At the rear of a mobile robot's base, a drawer with the control electronics rides on two runners. Please design the shelf under those runners, one per robot, 200 a year.

Datum: the rear bulkhead's outer face on the centre line, level with the tops of two supporting webs; x points away from the bulkhead, z up. The webs are 8 mm thick, at y ±96, and run on past the shelf. The runners are 12 mm wide, at y ±80, with feet from x 0 to 119 at z 10. All of these are steel and get welded.

Cables rise through a bought grommet (32 mm hole, 10 mm wall) at x 24, y −20.

A scanner's holder begins at x 134 and stands higher than the web tops. Castor plates that rock up and down begin at y ±148. The drawer weighs about 4 kg; allow 200 N from a hand.

The load is small, so the neighbours' heights decide the thickness. The runners' feet stand 10 mm above the webs, and a single 10 mm plate fills that without packing. It is S235, since it is welded to bulkhead, webs and runners, and laser-cut with no bends.

It reaches 127 mm from the bulkhead. That covers the runners' feet with 8 mm to spare and stops 7 mm short of the scanner's holder.

The width is 220 mm. The webs' outer faces lie at ±100, so 10 mm stands over on each side as a ledge for a fillet weld. The castor plates stay 38 mm away.

The 32 mm hole takes the grommet directly. The two free corners are rounded to R10.

The model, in CadQuery:

```python
"""Control shelf."""

import cadquery as cq

WEB_T = 8
BULKHEAD_X = 254
SHELF_T = 10
CONTROL_SHELF = (385, 220)
NOSE_X = BULKHEAD_X + WEB_T / 2
CABLE_WELL = (282, 20)
GROMMETS = {  # hole, wall and bore
    "Scanner grommet": (32, SHELF_T, 19),
}

reach, width = CONTROL_SHELF

result = (
    cq.Workplane("XY")
    .box(reach - NOSE_X, width, SHELF_T, centered=(False, True, False))
    .edges("|Z and >X")
    .fillet(10)
    .cut(
        cq.Workplane("XY")
        .center(CABLE_WELL[0] - NOSE_X, -CABLE_WELL[1])
        .circle(GROMMETS["Scanner grommet"][0] / 2)
        .extrude(SHELF_T)
    )
)
```
